- Let air into the nose bay of a drone through its belly, and keep grass and fingers out.
- The belly opening is 36 mm long and 44 mm wide, with 5 mm corners. Datum: its front edge, on the centre line.
- The skin is 1.5 mm thick. It curves across, and slopes about 20 degrees down toward the tail.
- The outside must be flush with the skin. Inside, at least 6 mm of skin is free round the opening.
- Open area: 700 mm² or more, seen from below. No gap wider than 6 mm.
- Light rain, dust and grass; no load beyond a push of the hand.
- 40 a year, one per aircraft.

The face has to follow a skin that curves and slopes, so I sinter it in PA12 and paint it.

Four slots run across the opening, each 5.25 mm wide and 38 mm long. Together they give about 790 mm², and each stays under the 6 mm limit. The bars between them are 3 mm wide.

The plug that fills the opening is 0.3 mm smaller all round, so it drops in without fitting. Behind it a 2 mm flange reaches 5 mm past the opening on every side. It is bonded to the inside of the skin from within, so a push from outside is carried by that bond all round, and the glue isn't seen. The flange starts 1.62 mm under the surface: the skin plus a 0.12 mm bond line. That sets the face flush.

CAD program (CadQuery, mm):

```python
"""Inlet grille. The origin is the drone's nose, on the thrust line: y runs aft, z is up. The opening's front edge lies at y = 120, and on the centre line at z = -87."""

import math
import cadquery as cq

SHELL = 1.5
RIM, GLUE = 0.08, 0.12  # half the bond line between two skins; bond line under a skin
HULL = [(0, 0), (10, 25), (60, 60), (120, 83), (200, 102), (300, 117), (420, 127), (560, 133), (720, 136), (900, 136), (1050, 132),
        (1220, 122), (1400, 106), (1580, 85), (1720, 66), (1830, 53), (1950, 44), (2080, 39), (2210, 36)]  # station, half width
POD = (10, 420)  # the round nose fills out to the pod between these stations
BELLY, SQUARENESS, LEAN = 0.27, 0.6, 0.035  # the pod's depth over its half width, its fullness and draft
STATIONS = [56, 78, 106, 140, 185, 240, 300]
INLET = (120, 156, 44)  # front, back, width
GRILLE_R = 5
GRILLE_LAP = 5
GRILLE_RIM = 3
UNDER_SHELL = SHELL + GLUE


def hull_bends():
    """Second derivatives of the batten through the squares of the half widths."""
    ys, values = [y for y, _ in HULL], [w * w for _, w in HULL]
    factors, bends = [0], [0]
    for i in range(1, len(ys) - 1):
        before, after = ys[i] - ys[i - 1], ys[i + 1] - ys[i]
        pivot = 2 * (before + after) - before * factors[-1]
        factors.append(after / pivot)
        bends.append((6 * ((values[i + 1] - values[i]) / after - (values[i] - values[i - 1]) / before) - before * bends[-1]) / pivot)
    bends.append(0)
    for i in range(len(ys) - 2, 0, -1):
        bends[i] -= factors[i] * bends[i + 1]
    return bends


BENDS = hull_bends()


def half_width(y):
    k = sum(s <= y for s, _ in HULL) - 1
    (y0, w0), (y1, w1) = HULL[k], HULL[k + 1]
    t = (y - y0) / (y1 - y0)
    return math.sqrt((1 - t) * w0 ** 2 + t * w1 ** 2 + (((1 - t) ** 3 - (1 - t)) * BENDS[k] + (t ** 3 - t) * BENDS[k + 1]) * (y1 - y0) ** 2 / 6)


def surface(y, turn):
    """On the lower shell at station y; turn runs from the left seam (0) to the right one (pi)."""
    rise = min(max((y - POD[0]) / (POD[1] - POD[0]), 0), 1)
    pod = rise * rise * (3 - 2 * rise)
    w, n, c, s = half_width(y), 2 + SQUARENESS * pod, math.cos(turn), math.sin(turn)
    r = (abs(c) ** n + abs(s) ** n) ** (-1 / n)
    z = w * (1 + pod * BELLY) * r * s
    return cq.Vector((w - LEAN * pod * z) * r * c, y, -z)


def hull_point(y, turn, depth):
    """A point of the lower shell, moved inward by depth."""
    point = surface(y, turn)
    if not depth:
        return point
    along = surface(y, turn + 1e-4) - surface(y, turn - 1e-4)
    outward = cq.Vector(-along.z, 0, along.x).normalized()
    slope = (surface(y + 0.05, turn) - surface(y - 0.05, turn)).dot(outward) * 10
    return point - outward * (depth * math.hypot(1, slope))


def hull(y, depth):
    points = [hull_point(y, k * math.pi / 16, depth) for k in range(17)]
    for k in (0, -1):
        points[k] = cq.Vector(points[k].x, y, -RIM)
    ways = [(hull_point(y, t + 1e-3, depth) - hull_point(y, t, depth)) * (math.pi / 16e-3) for t in (0, math.pi - 1e-3)]
    return cq.Edge.makeSpline(points, tangents=ways, parameters=list(range(17)), scale=False)


def hull_layer(outer, inner):
    """What lies between two depths of the lower shell."""
    sections = []
    for y in STATIONS:
        a, b = hull(y, outer), hull(y, inner)
        sections.append(cq.Wire.assembleEdges([
            a,
            cq.Edge.makeLine(a.endPoint(), b.endPoint()),
            b,
            cq.Edge.makeLine(b.startPoint(), a.startPoint()),
        ]))
    return cq.Workplane(obj=cq.Solid.makeLoft(sections))


y0, y1, width = INLET
plan = cq.Workplane("XY", origin=(0, (y0 + y1) / 2, 0))


def opening(grow):
    """The outline of the hatch, seen from above, carried down through the shell."""
    return (
        plan.rect(width + 2 * grow, y1 - y0 + 2 * grow)
        .extrude(-200)
        .edges("|Z")
        .fillet(GRILLE_R + grow)
    )


slots = 4
bar = GRILLE_RIM
pitch = (y1 - y0 - 2 * GRILLE_RIM + bar) / slots

slot_cutter = (
    plan.rarray(1, pitch, 1, slots)
    .rect(width - 2 * GRILLE_RIM, pitch - bar)
    .extrude(-200)
    .edges("|Z")
    .fillet((pitch - bar) / 4)
)

flange = hull_layer(UNDER_SHELL, UNDER_SHELL + 2).intersect(opening(GRILLE_LAP))
plug = hull_layer(0, UNDER_SHELL + 1).intersect(opening(-0.3))

result = flange.union(plug).cut(slot_cutter)
```
